The slotted part of our controller's lid sags under a leaning hand, so it needs a support across the case, taking 200 N anywhere along it. In mm from the case's lower left rear corner (x right, y forward, z up):

- side walls: inner faces at x 1.5 and 431.5, with M3 countersunk screws coming in at y 369.25, z 95 and 107
- lid: underside at z 129.5; the land between two rows of slots is 2 wide, centred on y 359, and no slot should be covered
- the lid's own side flanges hang inside the walls down to z 115, inner faces at x 3.4 and 429.6, with a 1.5 inside radius at the top
- hot brake fins below reach z 80

It goes in last, from above, and comes out first for service. 500 a year.

A sheet on edge is stiff and thin enough for the 2 mm land. I use 1.5 mm DC01 steel, laser-cut, folded and zinc plated, with the web at y 358.25 to 359.75.

It runs from z 85, 5 mm above the fins, to the lid at z 129.5. For 200 N at mid-span the moment is 200 × 430/4 = 21,500 Nmm. The web alone has 1.5 × 44.5²/6 = 495 mm³, so the stress is 43 MPa and the sag about 0.15 mm. The lower edge is folded to a 17 mm flange, which keeps the web from bowing sideways.

The ends fold into flanges with pressed-in M3 nuts. They stop at z 114, just under the lid's flanges. The web's top corners are cut off by 2 mm, to clear the radius inside the lid's folds. The beam has 0.1 mm of play at each end, so it drops in, and the screws draw the walls up to it.

The part in CadQuery (millimetres):

```python
"""Cover beam."""

import math

import cadquery as cq

WIDTH = 433
HEIGHT = 131
SHEET = 1.5  # every inside radius is one thickness
ROUND = 2 * SHEET
UNDER_COVER = HEIGHT - SHEET  # the cover rests on all that reaches this height
LAP = 21  # the lower flange stops this far from the walls' outer faces
CLINCH_HOLE = {3: 4.2, 4: 5.4}
VENT_PITCH = (3.5, 6)
BAND_Y = 332
WALL_PLAY = 0.1  # at each end of the beam; the screws draw the walls in so far
SIDE_FLANGE = 16
FOOT = 17
BEAM_Y, BEAM_Z, BEAM_SCREW_Z = BAND_Y + 4.5 * VENT_PITCH[1] - SHEET / 2, 85, (95, 107)  # under a web of the vent band


def flange(plane, length):
    """A flange with its bend; the plane's origin is the outer corner, its x runs out along the flange."""
    diagonal = math.sqrt(0.5)
    outer = ROUND - ROUND * diagonal
    inner = ROUND - SHEET * diagonal
    return (
        cq.Workplane(plane)
        .moveTo(0, ROUND)
        .threePointArc((outer, outer), (ROUND, 0))
        .lineTo(FOOT, 0)
        .lineTo(FOOT, SHEET)
        .lineTo(ROUND, SHEET)
        .threePointArc((inner, inner), (SHEET, ROUND))
        .close()
        .extrude(length)
    )


y = BEAM_Y
bottom = BEAM_Z
flange_from = BEAM_Z + ROUND
screws = [(BEAM_Y + 11, z) for z in BEAM_SCREW_Z]

foot, inset, flange_to = (LAP, WIDTH - LAP), SHEET + WALL_PLAY, HEIGHT - SIDE_FLANGE - 1

wall = (
    cq.Workplane("XY", origin=(inset + ROUND, y, bottom + ROUND))
    .box(WIDTH - 2 * (inset + ROUND), SHEET, UNDER_COVER - bottom - ROUND, centered=False)
    .edges("|Y and >Z")
    .chamfer(2)
)

bottom_flange = flange(
    cq.Plane(origin=(foot[0], y, bottom), xDir=(0, 1, 0), normal=(1, 0, 0)),
    foot[1] - foot[0],
)
side_flange = flange(
    cq.Plane(origin=(inset, y, flange_to), xDir=(0, 1, 0), normal=(0, 0, -1)),
    flange_to - flange_from,
)
wall = (
    wall.union(bottom_flange)
    .union(side_flange)
    .union(side_flange.mirror("YZ", (WIDTH / 2, 0, 0)))
)

screw_holes = cq.Workplane("YZ").pushPoints(screws).circle(CLINCH_HOLE[3] / 2).extrude(WIDTH)
result = wall.cut(screw_holes)
```
